Status lights inside a toy quadcopter shine through a slot in its curved back, and this part closes the slot and spreads the light. With y forward and z up from the floor, the slot is 5 mm wide and runs from y = −15 to 13 on the middle line. The back is a 0.75 mm polypropylene shell whose crown lies between z = 39 and 40 mm along the slot and falls to 36.3 mm at its front end.

Two 1.7 mm holes at y = −18.5 and 16.5 are there for fixing; inside, each has a flat pad at z = 37.8 with 3.4 mm of room across. A button's opening begins at y = −22, and the shell ends at y = 26.5. The part must stay on when a child picks at its edge. 100,000 are needed each year.

Translucent polypropylene spreads the light, but glue holds poorly on it and on the shell. So the part is fixed by its own shape: two 1.6 mm studs, moulded on, pass through the shell and are melted into heads 3 mm across and 0.7 mm high against the pads. As moulded, the studs are longer by the volume of those heads.

The strip is 0.75 mm thick and follows the back's curve 0.05 mm above it, so it lies close without rocking. It runs from y = −21.5 to 26, just clear of the button's opening and the shell's end. Its width swells from about 8 mm at the button to 10.4 mm and falls to 7.6 mm at the front. That covers the slot by at least 1.4 mm on each side, so no light leaks at the edge. The studs stand near the slot's two ends.

The part in build123d (millimetres):

```python
"""Back window. Its two studs pass through the shell and are melted into heads there; as moulded they are longer by the heads' volume."""

import functools
import math
from bisect import bisect
from itertools import accumulate
from build123d import *

SEAT = 27  # the shell's lower edge, over the floor
SHELL_WALL = 0.75  # back shell and its window
GLUE_LINE = 0.05
DRAFT = 1
SLOPE = math.tan(math.radians(DRAFT))
BODY = [
    (-67, 6.2, 5, 5.8), (-57, 8.3, 6.3, 7.9), (-47, 11.6, 7.4, 10.5), (-37, 12.7, 7.4, 11.6), (-27, 12.1, 7.4, 12),
    (-17, 11.7, 7.4, 12.3), (-7, 13.7, 7.4, 12.8), (5, 14.7, 7.4, 13), (15, 14, 7.4, 12.3), (21, 12.5, 7.4, 11), (26.5, 10.2, 7.2, 9.3),
]
TAIL_DOME = 7
FULLNESS = 2.3  # of the sections: 2 is an ellipse
HEAD = [(24.3, 8.9, 6.8, 8.1), (27, 8.9, 6.8, 8.1), (31, 7.6, 6.8, 8.1), (35, 6.2, 6.2, 7.6), (44, 5.2, 5.4, 6.6)]
NOSE_DOME = 5.5
STRIP = [(-21.5, 4.2), (-10, 4.1), (2, 4.2), (10, 5.2), (18, 4.7), (26, 3.8)]  # back window: y, half width
STAKE_Y = (-18.5, 16.5)  # the window's two studs
STAKE_D = 1.6
STAKE_HEAD = (3, 0.7)  # melted down inside the shell: across, high
STAKE_Z = 37.8  # pads that the heads bear on
ON_FLOOR = (Align.CENTER, Align.CENTER, Align.MIN)
HANGING = (Align.CENTER, Align.CENTER, Align.MAX)


def level(z):
    return Plane.XY.offset(z)


def section(y, half, high, slope, sink):
    """Half a section of the body at y: an arch that is `high` over the seat (under it, if negative) and leans in by slope."""
    mid, rise = SEAT - sink, high + sink
    lean = min(slope * abs(rise), 0.6 * half)
    turns = [k * math.pi / 400 for k in range(401)]
    ups = [abs(math.sin(t)) ** (2 / FULLNESS) if 0 < k < 400 else 0 for k, t in enumerate(turns)]
    fine = [Vector((half - lean * u) * math.copysign(abs(math.cos(t)) ** (2 / FULLNESS), math.cos(t)), y, mid + rise * u) for t, u in zip(turns, ups)]
    run = [0, *accumulate((b - a).length for a, b in zip(fine, fine[1:]))]
    spots = [(bisect(run, s := run[-1] * k / 12) - 1, s) for k in range(1, 12)]
    points = [fine[0], *(fine[i] + (fine[i + 1] - fine[i]) * ((s - run[i]) / (run[i + 1] - run[i])) for i, s in spots), fine[-1]]
    ways = [Vector(-lean, 0, way * rise).normalized() * (run[-1] / 12) for way in (1, -1)]
    return Wire([Edge.make_spline(points, ways, parameters=list(range(13)), scale=False), Edge.make_line(fine[-1], fine[0])])


def evenly(rows, count):
    """Rows at even steps, on curves that pass through the given ones and never overshoot them."""
    steps = [math.hypot(b[0] - a[0], max(abs(v - u) for u, v in zip(a[1:], b[1:]))) for a, b in zip(rows, rows[1:])]
    rates = [[(v - u) / h for u, v in zip(a, b)] for a, b, h in zip(rows, rows[1:], steps)]
    slopes = [rates[0], *([2 * p * q / (p + q) if p * q > 0 else 0 for p, q in zip(a, b)] for a, b in zip(rates, rates[1:])), rates[-1]]
    out = []
    for i in range(count):
        s, k = i * sum(steps) / (count - 1), 0
        while k < len(steps) - 1 and s > steps[k]:
            s, k = s - steps[k], k + 1
        t, h = s / steps[k], steps[k]
        out.append([(1 + 2 * t) * (1 - t) ** 2 * a + t * (1 - t) ** 2 * h * p + t * t * (3 - 2 * t) * b + t * t * (t - 1) * h * q for a, b, p, q in zip(rows[k], rows[k + 1], slopes[k], slopes[k + 1])])
    return out


def stations(part, wall):
    """Rows of the "body" (domed at the tail) or the "head" (domed at the nose), `wall` inside the skin (outside it, if negative). With a wall they run 1 past the open end."""
    rows, dome, way, count = (BODY, TAIL_DOME, 1, 36) if part == "body" else (HEAD[::-1], NOSE_DOME, -1, 16)
    near = [(rows[max(k - 1, 0)], rows[min(k + 1, len(rows) - 1)]) for k in range(len(rows))]
    rows = [(r[0], *(r[i] - wall * math.hypot(1, (b[i] - a[i]) / (b[0] - a[0])) for i in (1, 2, 3))) for r, (a, b) in zip(rows, near)]
    tip, last = rows[0], rows[-1]
    rounded = [(tip[0] + way * (wall + (dome - wall) * (1 - math.sqrt(1 - f * f))), *(f * v for v in tip[1:])) for f in (0.12, 0.2, 0.3, 0.4, 0.5, 0.6, 0.7, 0.8, 0.87)]
    past = [(last[0] + way, *(v + (v - u) / abs(last[0] - rows[-2][0]) for u, v in zip(rows[-2][1:], last[1:])))] if wall else []
    return evenly((rounded + rows[1:] + past)[::way], count)


@functools.cache
def hull(part, wall=0.0, under=False):
    """The smooth solid of the body or head over the seat, or under it. With a wall it is the solid that far inside the skin (outside it, if negative), which reaches 1 under the seat."""
    rows = stations(part, wall)
    near = [(rows[max(k - 1, 0)], rows[min(k + 1, len(rows) - 1)]) for k in range(len(rows))]
    steep = [min(math.hypot(1, (b[1] - a[1]) / (b[0] - a[0])), 4) for a, b in near]
    return Solid.make_loft([section(r[0], r[1], -r[2] if under else r[3], 2 * SLOPE * s, bool(wall)) for r, s in zip(rows, steep)])


staked = True

head_d, head_h = STAKE_HEAD
with BuildPart() as window:
    add(hull("body", -SHELL_WALL - GLUE_LINE))
    add(hull("body", -GLUE_LINE), mode=Mode.SUBTRACT)
    with BuildSketch(level(SEAT + 5)):
        with BuildLine():
            side = Spline([(half, y) for y, half in STRIP])
            mirror(side, Plane.YZ)
            for y, half in (STRIP[0], STRIP[-1]):
                Line((-half, y), (half, y))
        make_face()
    extrude(amount=12, dir=(0, 0, 1), mode=Mode.INTERSECT)
    with BuildPart():  # studs
        with Locations(*[(0, y, STAKE_Z) for y in STAKE_Y]):
            Cylinder(STAKE_D / 2, 4, align=ON_FLOOR)
            if staked:
                Cylinder(head_d / 2, head_h, align=HANGING)
            else:
                Cone(STAKE_D / 2 - 0.04, STAKE_D / 2, head_h * (head_d / (STAKE_D - 0.04)) ** 2, align=HANGING)
        add(hull("body", -SHELL_WALL / 2), mode=Mode.INTERSECT)

result = window.part
```
